- The shaft of a small motor whose front end drives three planet gears directly.
- Datum: front face of the front bearing; plus is forward.
- Two ball bearings, 6 × 13 × 5, at −5 to 0 and −11.5 to −6.5. A spring pushes the rear one backward with 15 N; the shaft must hold it.
- Light-alloy rotor hub, 0 to +3.4, slid on from the rear. Its bore can be cut to suit.
- Planets: 24 teeth, module 0.6, 20°, shift −0.3, at radius 10.8, from +4 to +8. Ratio to them 1:2.
- A Ø2 rod passes through the axis, guided by bushes Ø3.5 × 2.5 pressed into both shaft ends. The rear bush bears on the shaft at −13.2.
- Another shaft starts at +8.5; 0.7 before it is taken by a bush flange and its play.
- 0.94 N m peak at 2,990 rpm, greased teeth. 3,000 a year.

A separate 12-tooth pinion would have little wall round a 6 mm shaft, so the sun is cut on the shaft itself. A shift of +0.3 avoids undercut and puts the roots at Ø6.06, just above the Ø6 journal, so the hob runs out freely.

The same teeth continue under the hub with their tips turned down to Ø8.12. They serve as its spline, and the full Ø8.76 teeth stop the hub at +3.4. The motor's torque therefore never passes through the journal.

Each planet contact carries 0.94 / (3 × 0.0036) = 87 N, which is light for 16MnCr5. The 0.2 case at 60 HRC is there for wear. Journal and spline tips are ground in one setting.

A Ø2.5 bore clears the rod and opens to Ø3.5, 3 deep, at each end for the bushes. A Ø5.7 groove behind the rear bearing takes a circlip, with a shim between.

CAD program (build123d, mm):

```python
"""Rotor shaft. z = 0 is its rear end and +z is forward, so the brief's datum lies at z = 13.2.

A name that ends in _Z is a station from the actuator's rear face; the datum is at station 29.5.
"""

import math
from build123d import *

LEAD, BREAK = 0.3, 0.2  # lead-in chamfer and broken edge
PRESS = 0.02
RUN_OUT = 0.5  # a drill goes this far past the reamer
MODULE, PRESSURE_ANGLE, SHIFT = 0.6, 20, 0.3
FIRST_SUN_THINNING = 0.03
SUN_TEETH = 12
SUN_D = MODULE * (SUN_TEETH + 2 + 2 * SHIFT)
SPLINE_D = 8.1
SUN_BORE = 2.5
ROTOR_BEARING, REAR_BEARING_Z, FRONT_BEARING_Z = (6, 13, 5), 18, 24.5  # 686
CLIP_GROOVE_D = 5.7
CLIP_GROOVE_W = 0.8
CLIP_T = 0.7
SHIM = (6, 8, 0.3)  # keeps the circlip's lugs off the outer ring
CLIP_Z = REAR_BEARING_Z - SHIM[2] - CLIP_T
SHAFT_Z, TEETH_Z, SHAFT_END_Z = 16.3, 32.9, 37.3
BUSH_D = 3.5
BUSH_L = 2.5


def polar(d, angle):
    return d / 2 * math.cos(math.radians(angle)), d / 2 * math.sin(math.radians(angle))


def contour(origin, *corners):
    """A closed half section as (radius, z), from corners (diameter, station[, chamfer]); z = 0 lies at the station origin."""
    points, out = [Vector(c[0] / 2, c[1] - origin) for c in corners], []
    for k, corner in enumerate(corners):
        here, neighbours = points[k], (points[k - 1], points[(k + 1) % len(points)])
        out += [here + (n - here).normalized() * corner[2] for n in neighbours] if len(corner) > 2 else [here]
    return [(round(p.X, 4), round(p.Y, 4)) for p in out]


def half_section(points):
    with BuildSketch(Plane.XZ) as sketch:
        with BuildLine():
            Polyline(*points, close=True)
        make_face()
    return sketch.sketch


def flank(teeth, shift, thinning, low, high, steps=4):
    """(radius, half the tooth's angle) along an involute flank, between two radii."""
    alpha = math.radians(PRESSURE_ANGLE)
    base = MODULE * teeth / 2 * math.cos(alpha)
    at_base = (math.pi / 2 + 2 * shift * math.tan(alpha) - thinning / MODULE) / teeth + math.tan(alpha) - alpha
    first, last = (math.sqrt(max((r / base) ** 2 - 1, 0.01)) for r in (low, high))
    rolls = [first + (last - first) * k / steps for k in range(steps + 1)]
    return [(base * math.hypot(1, t), math.degrees(at_base - t + math.atan(t))) for t in rolls]


def toothed(teeth, side, root_d):
    """A wheel's outline with a tooth on +x, from one flank; the gaps are rounded down to root_d."""
    step = 360 / teeth
    rising, falling = [polar(2 * r, -half) for r, half in side], [polar(2 * r, half) for r, half in side[::-1]]
    with BuildLine(mode=Mode.PRIVATE) as tooth:
        for k in range(0, len(side) - 2, 2):
            ThreePointArc(*rising[k:k + 3])
            ThreePointArc(*falling[k:k + 3])
        ThreePointArc(rising[-1], (side[-1][0], 0), falling[0])
        ThreePointArc(falling[-1], polar(root_d, step / 2), polar(2 * side[0][0], step - side[0][1]))
    return Face(Wire([edge.rotate(Axis.Z, step * k) for k in range(teeth) for edge in tooth.edges()]))


def hobbed_gaps(teeth, shift, thinning):
    """What the hob takes out of a blank."""
    root, tip = MODULE * (teeth - 2.5 + 2 * shift), MODULE * (teeth + 2 + 2 * shift)
    with BuildSketch() as sketch:
        Circle(tip / 2 + MODULE)
        add(toothed(teeth, flank(teeth, shift, thinning, root / 2 + MODULE / 2, tip / 2 + MODULE / 10), root), mode=Mode.SUBTRACT)
    return sketch.sketch


HUB_END_Z = FRONT_BEARING_Z + ROTOR_BEARING[2]
BUSH_SEAT = BUSH_L + RUN_OUT
ROTOR_SHAFT = contour(SHAFT_Z, (ROTOR_BEARING[0], SHAFT_Z, BREAK), (ROTOR_BEARING[0], HUB_END_Z), (SPLINE_D + PRESS, HUB_END_Z, BREAK), (SPLINE_D + PRESS, TEETH_Z), (SUN_D, TEETH_Z),
                      (SUN_D, SHAFT_END_Z, LEAD), (BUSH_D, SHAFT_END_Z), (BUSH_D, SHAFT_END_Z - BUSH_SEAT), (SUN_BORE, SHAFT_END_Z - BUSH_SEAT),
                      (SUN_BORE, SHAFT_Z + BUSH_SEAT), (BUSH_D, SHAFT_Z + BUSH_SEAT), (BUSH_D, SHAFT_Z))

with BuildPart() as shaft:
    revolve(half_section(ROTOR_SHAFT), axis=Axis.Z)
    with BuildSketch(Plane.XZ):
        with Locations((CLIP_GROOVE_D / 2, CLIP_Z - SHAFT_Z)):
            Rectangle(1, CLIP_GROOVE_W, align=Align.MIN)
    revolve(axis=Axis.Z, mode=Mode.SUBTRACT)
    extrude(hobbed_gaps(SUN_TEETH, SHIFT, FIRST_SUN_THINNING).moved(Pos(0, 0, HUB_END_Z - SHAFT_Z)), amount=SHAFT_END_Z - HUB_END_Z, mode=Mode.SUBTRACT)

result = shaft.part
```
